Please design the upper skin of the owl's left wing. Children flap the wing by hand and squeeze it to work a switch inside.

Take the centre of the wing's root as datum, on the plane where upper and lower skin meet, with x running out along the wing. The lower skin's outline is about 43 mm wide at x = 10, 57 mm at x = 30, 55 mm at 45 and 33 mm at 67, and ends at 73. The trunk's flank crosses the axis at about x = 10. The wing hangs 31° below level there, turned 10° about x with its front edge down. It must fold at that line, where the lower skin is stitched to the trunk. A switch capsule, 23 mm across, is centred at x = 36, and its button ends 11 mm above the meeting plane. It works at 2.5 N, pressed through skin and filling. Any seam must bear 70 N. From a metre away the wing should read as feathers. Volume: 30,000 a year.

Two needs compete here: a plump wing, and a switch that a small hand can still find.

The skin is brown polyester plush, 0.8 mm thick, cut flat, then sewn and filled. Flat cloth cannot take this dome without darts: at the capsule the skin runs about 43 mm from its ridge down to an edge only 28.5 mm from the middle, so a plain panel's edge would be too long and would bunch at the seam. Four darts take it in there: two with their points 26 mm from the capsule's centre, 35° to each side of the tip, and two with their points 22 mm from it, 18° to each side of the root. The pattern sets their width at the edge, so that both skins match. The model draws each dart as the fine line on which it is sewn shut, and that seam too must bear 70 N. The skin rises to about 27 mm near the root and 24 mm at x = 30, then falls to a blunt tip. That leaves filling over the button, so the capsule does not show, yet a squeeze near the middle reaches it.

Feathers come from stitching and not from separate pieces, which would each need sewing on. Three rows cross the wing, with one, two and two scallops. They are embroidered while the panel is flat, before its darts are sewn shut, and each holds the skin in by up to 2.5 mm once the wing is filled, so the tiers show in relief.

The edge dips where it meets the lower skin, with 3 mm allowances turned inward. At the root the panel is shaped to the flank at the 31° droop and the 10° turn, so it lies against the trunk. It is sewn only to the lower skin, which is stitched to the trunk at the fold. Stitched to the flank higher up as well, the upper skin would keep the wing from swinging down. The cloth itself folds when the wing is lifted.

The model, in CadQuery:

```python
"""Left wing top."""

from math import cos, exp, hypot, pi, radians, sin
import cadquery as cq

CLOTH = 0.8
TRIMMED = 3
BODY_HALF, BODY_WAIST, BODY_TOP, BODY_BOTTOM = 110, 69, 167, -2
BODY_FRONT, BODY_BACK = 78, 74
FULL_ABOVE, FULL_BELOW, FULL_ALONG = 2.2, 2.5, 2.1  # 2 is an ellipse, more is fuller
ROOT_PLAY = 0.1
FOOT_AT = (42, -36.5, 7)
BELLY_LIFT, BELLY_LIFT_Y, BELLY_LIFT_SPREAD = 7, -35, (27, 22)  # the belly rides up over each foot
WING_ROOT = (101, 0, 70)
WING_PITCH = 10
LEFT_DROOP = 31
WING_ROWS = [(-17, 11, 9, 11), (-10, 18, 14, 20), (0, 21, 16, 25), (14, 24, 18, 27), (30, 30, 23, 25), (45, 29, 22, 21),
             (58, 24, 17, 16), (67, 17, 11, 11), (72, 8, 5, 5), (73, 2.5, 2, 2)]
FEATHERS = [([(14, 9), (100, 5)], 9), ([(18, 16), (54, 28), (104, 29)], 6), ([(16, 22), (46, 38), (100, 45)], 9)]
QUILT = 2.5
SEAM_CREASE = 1.8
CAPSULE_IN_WING = 36
TIP_DARTS, ROOT_DARTS = [(-35, 26), (35, 26)], [(-162, 22), (162, 22)]  # degrees from the tip, the point's distance from the capsule
DART_LINE = 0.2  # a dart is sewn shut, and drawn as a fine line through the cloth
FAR = 400


def slab(x=(-FAR, FAR), y=(-FAR, FAR), z=(-FAR, FAR)):
    return cq.Workplane(obj=cq.Solid.makeBox(x[1] - x[0], y[1] - y[0], z[1] - z[0], cq.Vector(x[0], y[0], z[0])))


def oval(angle, half, high, full):
    """The point of a superellipse in that direction."""
    r = (abs(cos(angle) / half) ** full + abs(sin(angle) / high) ** full) ** (-1 / full)
    return r * cos(angle), r * sin(angle)


def between(rows, u):
    """The row at the fraction u of a smooth curve through all rows."""
    k = min(int(u * (len(rows) - 1)), len(rows) - 2)
    t = u * (len(rows) - 1) - k
    b, c = rows[k], rows[k + 1]
    a = rows[k - 1] if k else [2 * p - q for p, q in zip(b, c)]
    d = rows[k + 2] if k + 2 < len(rows) else [2 * q - p for p, q in zip(b, c)]
    return [q + t * (r - p + t * (2 * p - 5 * q + 4 * r - s + t * (3 * (q - r) + s - p))) / 2 for p, q, r, s in zip(a, b, c, d)]


def evenly(line, count):
    """Points at even steps along a polyline: a loft through uneven sections bulges."""
    run = [0]
    for a, b in zip(line, line[1:]):
        run.append(run[-1] + (b - a).Length)
    points = []
    for k in range(count):
        s = run[-1] * k / count
        i = max(j for j, r in enumerate(run) if r <= s)
        points.append(line[i] + (line[i + 1] - line[i]) * ((s - run[i]) / (run[i + 1] - run[i])))
    return [*points, line[-1]]


def stuffed(rings, inset, axis):
    """A loft through closed rings of points, or the room that lies inset inside it. The end rings are flat, square to axis."""
    wires, last = [], len(rings) - 1
    for j, ring in enumerate(rings):
        points = []
        for k, p in enumerate(ring):
            along = rings[min(j + 1, last)][k] - rings[max(j - 1, 0)][k]
            points.append(p + along.cross(ring[(k + 1) % len(ring)] - ring[k - 1]).normalized() * inset)
        if j in (0, last):
            level = sum(p.dot(axis) for p in points) / len(points)
            points = [p + axis * (level - p.dot(axis)) for p in points]
        edge = cq.Edge.makeSpline(points, periodic=True, parameters=[float(k) for k in range(len(points) + 1)])
        wires.append(cq.Wire.assembleEdges([edge]))
    return cq.Workplane(obj=cq.Solid.makeLoft(wires))


def body_point(around, ahead):
    """On the fur: around from the crown toward +x, ahead from the side seam toward the face."""
    up = cos(around) > 0
    z, x = oval(around, BODY_TOP - BODY_WAIST if up else BODY_WAIST - BODY_BOTTOM, BODY_HALF, FULL_ABOVE if up else FULL_BELOW)
    size, y = oval(ahead, 1, 1, FULL_ALONG)
    x, y = x * size, -y * (BODY_FRONT if ahead > 0 else BODY_BACK)
    over_foot = sum(exp(-((x - s * FOOT_AT[0]) / BELLY_LIFT_SPREAD[0]) ** 2 - ((y - BELLY_LIFT_Y) / BELLY_LIFT_SPREAD[1]) ** 2) for s in (-1, 1))
    return cq.Vector(x, y, BODY_WAIST + z * size + BELLY_LIFT * over_foot * (not up))


def plush_body(inset, count=48):
    """The trunk, with a flat seat."""
    rings = [[body_point(-pi / 4 - 2 * pi * k / count, radians(ahead)) for k in range(count)] for ahead in range(-88, 49, 8)]
    return stuffed(rings, inset, cq.Vector(0, 1, 0)).cut(slab(z=(-FAR, inset)))


def feather_line(feathers, angle):
    """How far along the wing that row of stitches lies, and how strongly it draws the skin in."""
    cusps, hang = feathers
    for (a0, s0), (a1, s1) in zip(cusps, cusps[1:]):
        if a0 <= angle <= a1:
            t = (angle - a0) / (a1 - a0)
            return s0 + (s1 - s0) * t + hang * (4 * t * (1 - t)) ** 0.7, 1
    end = min(cusps, key=lambda cusp: abs(cusp[0] - angle))
    return end[1], exp(-((angle - end[0]) / 12) ** 2)


wing_rows = [between(WING_ROWS, j / 600) for j in range(601)]


def wing_point(along, angle):
    """On the left wing, at an angle from the front seam over the top; the seam and the feather stitches draw the skin in."""
    along, half, below, above = min(wing_rows, key=lambda row: abs(row[0] - along))
    y, z = oval(radians(angle), half, above if angle < 180 else below, 2.1)
    sunk = SEAM_CREASE * exp(-(sin(radians(angle)) / 0.16) ** 2) * min(1, half / 25) ** 2
    for feathers in FEATHERS if angle < 180 else ():
        at, pull = (sum(values) / 5 for values in zip(*(feather_line(feathers, angle + d) for d in (-10, -5, 0, 5, 10))))
        sunk += QUILT * pull * min(1, angle / 35) ** 2 * exp(-((along - at) / (4 if along < at else 6)) ** 2)
    size = 1 - sunk / hypot(y, z)
    return cq.Vector(along, -y * size, z * size)


def wing_loft(inset, count=48):
    stations = evenly([cq.Vector(row[0], row[3], 0) for row in wing_rows], 36)
    return stuffed([[wing_point(p.x, (270 - 360 * (k + 0.5) / count) % 360) for k in range(count)] for p in stations], inset, cq.Vector(1, 0, 0))


def wing_flank(inset, droop):
    """The trunk, as a left wing at that droop meets it."""
    root = cq.Location(WING_ROOT) * cq.Location((0, 0, 0), (0, 1, 0), droop) * cq.Location((0, 0, 0), (1, 0, 0), WING_PITCH)
    return cq.Workplane(obj=plush_body(-ROOT_PLAY - inset).val().moved(root.inverse))


def plush_wing(inset, droop):
    """A left wing at that droop. Its root is turned in and sewn shut, and lies against the flank."""
    wing = wing_loft(inset).cut(wing_flank(inset, droop))
    if not inset:
        wing = wing.faces("<X").edges().fillet(CLOTH)
    return wing


def seam(room, width, count=32):
    """The allowances of two panels that meet on the XY plane: they lie turned inward, face to face, and are stitched through. Their edge is round."""
    outline = room.intersect(slab(z=(0, FAR))).faces("|Z").faces("<Z").val()
    box = outline.BoundingBox()
    edge = [p - box.center for p in outline.outerWire().positions([1 - k / count for k in range(count)])]
    radius = CLOTH / sin(radians(70))
    wires = []
    for turn in (radians(a) for a in range(-70, 71, 35)):
        fx, fy = (1 - 2 * (width - radius * (1 - cos(turn))) / size for size in (box.xlen, box.ylen))
        points = [cq.Vector(box.center.x + fx * p.x, box.center.y + fy * p.y, radius * sin(turn)) for p in edge]
        wires.append(cq.Wire.assembleEdges([cq.Edge.makeSpline(points, periodic=True)]))
    within = cq.Workplane(obj=cq.Solid.makeLoft(wires))
    return slab(z=(-CLOTH, CLOTH)).cut(within)


def limb_room(droop):
    """Inside a wing, behind the cloth."""
    room = plush_wing(CLOTH, droop)
    return room.cut(seam(room, TRIMMED))


def panel(outside, room, within):
    """The cloth of a stuffed shape between its seams."""
    return outside.intersect(within).cut(room)


droop = LEFT_DROOP

half = slab(z=(0, FAR))

part = panel(plush_wing(0, droop), limb_room(droop), half)

# each dart runs from its point out to the panel's edge
for turn, reach in TIP_DARTS + ROOT_DARTS:
    dart = slab((reach, FAR), (-DART_LINE / 2, DART_LINE / 2))
    part = part.cut(dart.rotate((0, 0, 0), (0, 0, 1), turn).translate((CAPSULE_IN_WING, 0, 0)))

result = part
```
